- Foot and handle of a small spirit lamp, which is slid by hand under a coffee maker and out again while alight.
- Datum: the table, on the lamp's axis.
- It carries a steel tank with an upright wall of 69 mm diameter. A rolled seam round the tank's top, 71 to 75 mm across, must rest 26.5 mm above the table. The tank's floor is then at 2.5 mm, with a 4 mm corner radius.
- The tank must not turn, rattle or lift out in use.
- The lamp passes between two legs 101 mm apart. In front, nothing may reach more than 75 mm from the axis.
- The flame burns about 34 mm above the seam, and heat comes down through the tank.
- Spilt spirit and coffee; wet fingers.
- 50,000 a year.

Polypropylene resists spirit and keeps the tank's heat from the fingers. Injection moulding makes cup and handle in one shot.

The cup is 76 mm across with 2 mm walls, and its rim carries the tank's seam. The wall needs draft to leave the mould, so it can't grip an upright tank. Six ribs do, 14 mm high, with upright crests on a 68.4 mm circle: 0.6 mm under the tank's size. A grip of 0.1 mm would be too little. Moulded polypropylene strays by some 0.3 mm either way over this width, and it outgrows the steel by 0.1 mm for every 15 °C that both warm up, so many tanks would turn and rattle. With 0.6 mm, the widest mouldings still grip by 0.3 mm when new and cold, enough for some 40 °C of warming. But polypropylene slackens under lasting strain, sooner when warm: with half the grip gone, some 20 °C is left. So the widest mouldings must be tried with the lamp alight, after some weeks of warm storage with the tank in place. The ribs also keep an air gap of 1 mm or more behind the steel.

A finger tab reaches 59 mm from the axis, well away from the flame. It is 7.5 mm thick at the rim and 18.5 mm high, with a shallow dimple on each flank for wet fingers. It is cored from below, because a solid tab would sink and cool slowly.

The gate sits in a dish 0.6 mm deep under the floor, so its scar can't rock the lamp.

CAD program (CadQuery, mm):

```python
"""Lamp holder."""

import math

import cadquery as cq

MOULD_FILLET = 0.6
HOLDER_R = 38
HOLDER_FOOT_R = 37.5
HOLDER_H = 26.5
HOLDER_EDGE = 5
HOLDER_WALL = 2
TAB_R, TAB_T, TAB_H, TAB_EDGE, TAB_DRAFT = 59, 7.5, 18.5, 1.5, 1
HOLDER_RIBS, HOLDER_RIB_T, HOLDER_RIB_H, HOLDER_GRIP = 6, 1.2, 14, 0.3  # ribs that grip the tank
GATE_DISH_R, GATE_DISH_H = 6, 0.6  # sinks the gate's scar
DIMPLE_R, DIMPLE_W, DIMPLE_H, DIMPLE_DEPTH = 49, 9, 13.5, 0.6
TANK_R = 34.5

length = TAB_R - HOLDER_R
draft = math.tan(math.radians(TAB_DRAFT))

tab_l = length + 1
tab = (
    cq.Workplane("XY", origin=(TAB_R - tab_l / 2, 0, HOLDER_H))
    .rect(tab_l, TAB_T)
    .workplane(offset=-TAB_H)
    .rect(tab_l - 2 * TAB_H * draft, TAB_T - 2 * TAB_H * draft)
    .loft()
)
dimple = (
    cq.Workplane("XZ", origin=(DIMPLE_R, -TAB_T / 2, HOLDER_H))
    .transformed(rotate=(TAB_DRAFT, 0, 0))
    .transformed(offset=(0, -TAB_H, -DIMPLE_DEPTH))
    .slot2D(2 * DIMPLE_H, DIMPLE_W, 90)
    .extrude(1, taper=-30)
)
tab = (
    tab.cut(dimple)
    .cut(dimple.mirror("XZ"))
    .edges()
    .filter(lambda e: e.Center().x > TAB_R - 1 and abs(e.Center().y) > 1)
    .fillet(TAB_EDGE)
)
core_l = length - HOLDER_WALL - MOULD_FILLET
core = (  # cored from below
    cq.Workplane("XY", origin=(TAB_R - HOLDER_WALL - core_l / 2, 0, HOLDER_H - TAB_H))
    .placeSketch(cq.Sketch().rect(core_l, TAB_T - 2 * HOLDER_WALL).vertices().fillet(1))
    .extrude(TAB_H - HOLDER_WALL, taper=TAB_DRAFT)
    .faces(">Z")
    .edges()
    .fillet(MOULD_FILLET)
)
tab = tab.cut(core)

rim_r = HOLDER_FOOT_R + (HOLDER_R - HOLDER_FOOT_R) * HOLDER_H / (HOLDER_H + 1)
holder = (
    cq.Workplane(obj=cq.Solid.makeCone(HOLDER_FOOT_R, rim_r, HOLDER_H))
    .edges("<Z")
    .fillet(HOLDER_EDGE)
    .faces(">Z")
    .shell(-HOLDER_WALL)
)
# the corner where the tab meets the wall
root = cq.selectors.BoxSelector(
    (HOLDER_R - 1, -TAB_T, HOLDER_H - TAB_H - 0.5),
    (HOLDER_R + 0.3, TAB_T, HOLDER_H - 1),
)
holder = holder.union(tab).edges(root).fillet(MOULD_FILLET)

rib_top = HOLDER_RIB_T - 2 * HOLDER_RIB_H * draft
rib = (
    cq.Workplane("YZ", origin=(TANK_R - HOLDER_GRIP, 0, HOLDER_WALL))
    .polyline(
        [
            (-HOLDER_RIB_T / 2, 0),
            (HOLDER_RIB_T / 2, 0),
            (rib_top / 2, HOLDER_RIB_H),
            (-rib_top / 2, HOLDER_RIB_H),
        ]
    )
    .close()
    .extrude(HOLDER_GRIP + 0.8 * HOLDER_WALL)  # its back ends inside the wall
)
for k in range(HOLDER_RIBS):
    holder = holder.union(rib.rotate((0, 0, 0), (0, 0, 1), 360 * (k + 0.5) / HOLDER_RIBS))

holder = holder.cut(cq.Workplane(obj=cq.Solid.makeCone(GATE_DISH_R, GATE_DISH_R / 2, GATE_DISH_H)))

result = holder
```
